400 a year of the shaft that takes a vacuum pump's belt pulley and drives its first rotor. Datum: inner face of the end plate, y outward, mm.

- Rotor, inside the plate: two iron halves with a common end seat, 100 in diameter, its floor at y −22. On radius 38 each half has an 8 mm dowel hole in its middle and M10 threads 38° to either side. The rotor's end runs 0.06 from the plate.
- Inner seal: 50 bore, y 2 to 10.
- Ball bearing: 40×80×30.2 from y 16, with a 2 mm shim behind, a 1 mm shim and a 1.75 mm circlip in front.
- Outer seal: 35 bore, y 53 to 61.
- Pulley hub: y 84 to 144, bored 1:10 from 35; key 8×7×50; M12 end screw.
- Loads: 125 N·m at 419 r/min, 277 N·m on starting. The belts pull about 1,400 N at y 124.

Starting torque and belt pull size this shaft. It is turned from 42CrMo4 bar, induction hardened along the seal tracks and ground between centres.

The diameters fall from 50 to 40 to 35 mm, so seals and bearing slide on from the pulley's end. Undercuts 0.3 mm deep let the grinding wheel reach each shoulder. The one beside the 35 mm track is 34.4 mm across and 72.6 mm from the belts: 1,400 x 72.6/(π x 34.4³/32) = 25 MPa in bending. Starting adds 277,000/(π x 34.4³/16) = 35 MPa in shear.

A flange in one piece with the shaft fills the rotor's seat and ties both halves together. It stays 0.5 mm short of the plate, so only the rotor's ground end runs close. Its two dowels can carry the starting torque alone, at 277/(2 x 0.038) = 3.6 kN each.

The 1:10 taper ends 2 mm inside the hub, which lets the end screw draw the pulley tight.

CAD program (CadQuery, mm):

```python
"""Drive shaft."""

from math import cos, radians, sin, tan
import cadquery as cq

CHAMFER = 1
CENTRE_D = 6
TAPPED_CENTRE_D = 14
LEAD_L = 1  # seats and journals begin with a lead-in of 30 degrees
LEAD = LEAD_L * tan(radians(30))
UNDERCUT, UNDERCUT_L, UNDERCUT_R = 0.3, 2.5, 0.8  # DIN 509 E, at each ground shoulder
REAR_Y = -244
FIRST_L = 305
SECOND_L = 85
PARTITION_L = 50
PARTITION_Y = REAR_Y + SECOND_L
STEP_Y = PARTITION_Y + PARTITION_L
RECESS_Y = STEP_Y + FIRST_L
DOWEL_D = 8
SLIP_FIT = 0.03
BEARING_FIT = 0.012
PIN_FIT = 0.02
SHIM = (40.1, 50, 2)
CLIP_SHIM = (40.1, 50, 1)  # DIN 988, in front of the main bearing: picked or lapped until the circlip just enters, with 0.02 of slack at most
FLANGE_D = 100
FLANGE_T = 22
FLANGE_SCREW_R = 38
FLANGE_SCREW_ANGLE = 38
FLANGE_SINK = 11.5
FLANGE_SUNK = 0.5  # from the plates, so that only the rotor's ground faces come near them
MAIN_BEARING = (40, 52, 80, 30.2)
CIRCLIP = (37.5, 47, 1.75)
CIRCLIP_GROOVE = 1.85
INNER_SEAL = (50, 68, 8)
FRONT_BEARING_AT = 16
SHAFT_D = 35
PULLEY_HUB_L = 60
END_TAP = 26
PULLEY_TAPER, PULLEY_DRAW = 10, 2  # 1 in 10: the end screw at 70 N m draws the hub on until friction alone carries 340 N m
PULLEY_SEAT_D = SHAFT_D - PULLEY_HUB_L / 2 / PULLEY_TAPER  # in the middle of the hub
CIRCLIP_LAND = 5.2
KEYS = {32: (8, 7, 4), 35: (10, 8, 5), 38: (10, 8, 5)}  # DIN 6885, by seat: width, height, depth. On the taper the key lies parallel to the axis
PULLEY_KEY_L = 50
PULLEY_Y = 280
SHAFT_END = PULLEY_Y + PULLEY_HUB_L - PULLEY_DRAW  # short of the hub's face, so that the end washer draws the hub up its taper
PULLEY_KEY_Y = (PULLEY_Y + SHAFT_END) / 2
PITCH = {4: 0.7, 5: 0.8, 6: 1, 8: 1.25, 10: 1.5, 12: 1.75, 16: 2}
CLEAR = {4: 4.5, 5: 5.5, 6: 6.6, 8: 9, 10: 11, 12: 13.5, 16: 17.5}
CAP_HEAD = {5: (8.5, 4), 6: (10, 5), 8: (13, 6), 10: (16, 8)}  # ISO 4762: head, key
FRONT = cq.Plane(origin=(0, 0, 0), xDir=(1, 0, 0), normal=(0, 1, 0))


def polar(r, angle):
    return r * cos(radians(angle)), r * sin(radians(angle))


FLANGE_SCREWS = [polar(FLANGE_SCREW_R, half + i * FLANGE_SCREW_ANGLE) for half in (0, 180) for i in (-1, 1)]
FLANGE_DOWELS = [(FLANGE_SCREW_R, 0), (-FLANGE_SCREW_R, 0)]


def undercut(profile, d, start):
    """Draws the shoulder at the start of a journal, its undercut and the ramp up to the journal."""
    r = d / 2
    core = r - UNDERCUT
    return (
        profile.lineTo(core + UNDERCUT_R, start)
        .tangentArcPoint((core, start + UNDERCUT_R), relative=False)
        .lineTo(core, start + UNDERCUT_L - UNDERCUT / tan(radians(15)))
        .lineTo(r, start + UNDERCUT_L)
    )


def turned(points):
    """Revolves a closed half section, given as radius and length."""
    return cq.Workplane("XY").polyline(points).close().revolve(360, (0, 0, 0), (0, 1, 0))


def taper_r(length):
    """The radius of the pulley's seat, that far from its large end."""
    return (SHAFT_D - length / PULLEY_TAPER) / 2


# diameter and end of the journals under the inner seal and the bearing
DRIVE_STEPS = [(INNER_SEAL[0], FRONT_BEARING_AT - SHIM[2]), (MAIN_BEARING[0] + BEARING_FIT, FRONT_BEARING_AT + MAIN_BEARING[3] + CIRCLIP_LAND)]


def drive_shaft_section():
    """The flange that is let into the end of the first rotor, then the journals and the taper."""
    r = (FLANGE_D - SLIP_FIT) / 2
    profile = (
        cq.Workplane("XY")
        .moveTo(0, -FLANGE_T)
        .lineTo(r - CHAMFER, -FLANGE_T)
        .lineTo(r, CHAMFER - FLANGE_T)
        .lineTo(r, -FLANGE_SUNK)
    )
    start = -FLANGE_SUNK
    for d, stop in DRIVE_STEPS:
        profile = undercut(profile, d, start).lineTo(d / 2, stop - LEAD_L).lineTo(d / 2 - LEAD, stop)
        start = stop
    seat = PULLEY_Y - RECESS_Y
    tip = taper_r(end - LEAD_L - seat)
    return (
        undercut(profile, SHAFT_D, start)
        .lineTo(SHAFT_D / 2, seat)
        .lineTo(tip, end - LEAD_L)
        .lineTo(tip - LEAD, end)
        .lineTo(0, end)
        .close()
    )


def circlip_groove():
    """The clip bears on its outer flank."""
    y, top = FRONT_BEARING_AT + MAIN_BEARING[3] + CLIP_SHIM[2] + CIRCLIP[2] - CIRCLIP_GROOVE, MAIN_BEARING[0] / 2 + 1
    return [(top, y), (CIRCLIP[0] / 2, y), (CIRCLIP[0] / 2, y + CIRCLIP_GROOVE), (top, y + CIRCLIP_GROOVE)]


def centre_hole():
    """The shafts are ground between centres of 60 degrees."""
    r = CENTRE_D / 2
    return [(0, -FLANGE_T), (r, -FLANGE_T), (0, -FLANGE_T + r / tan(radians(30)))]


def tapped_centre(d, depth):
    """A blind thread, drilled three pitches deeper, with a centre at its mouth."""
    r, mouth = d / 2, TAPPED_CENTRE_D / 2
    core, floor = (d - PITCH[d]) / 2, end - depth - 3 * PITCH[d]
    return [
        (0, end),
        (mouth, end),
        (r, end - (mouth - r) / tan(radians(30))),
        (r, end - depth),
        (core, end - depth),
        (core, floor),
        (0, floor - 0.6 * core),
    ]


end = SHAFT_END - RECESS_Y
shaft = drive_shaft_section().revolve(360, (0, 0, 0), (0, 1, 0))
shaft = shaft.cut(turned(circlip_groove()))

shaft = (
    shaft.copyWorkplane(cq.Workplane(FRONT))
    .pushPoints(FLANGE_SCREWS)
    .cboreHole(CLEAR[10], CAP_HEAD[10][0] + 2, FLANGE_SINK, FLANGE_T)
)
shaft = (
    shaft.copyWorkplane(cq.Workplane(FRONT))
    .pushPoints(FLANGE_DOWELS)
    .hole(DOWEL_D - PIN_FIT, FLANGE_T)
)

key_w, key_h, key_depth = KEYS[PULLEY_SEAT_D]
key = (
    cq.Workplane("YZ", origin=(PULLEY_SEAT_D / 2 - key_depth, PULLEY_KEY_Y - RECESS_Y, 0))
    .slot2D(PULLEY_KEY_L, key_w)
    .extrude(key_h)
)
shaft = shaft.cut(key)

shaft = shaft.cut(turned(tapped_centre(12, END_TAP)))
shaft = shaft.cut(turned(centre_hole()))

result = shaft
```
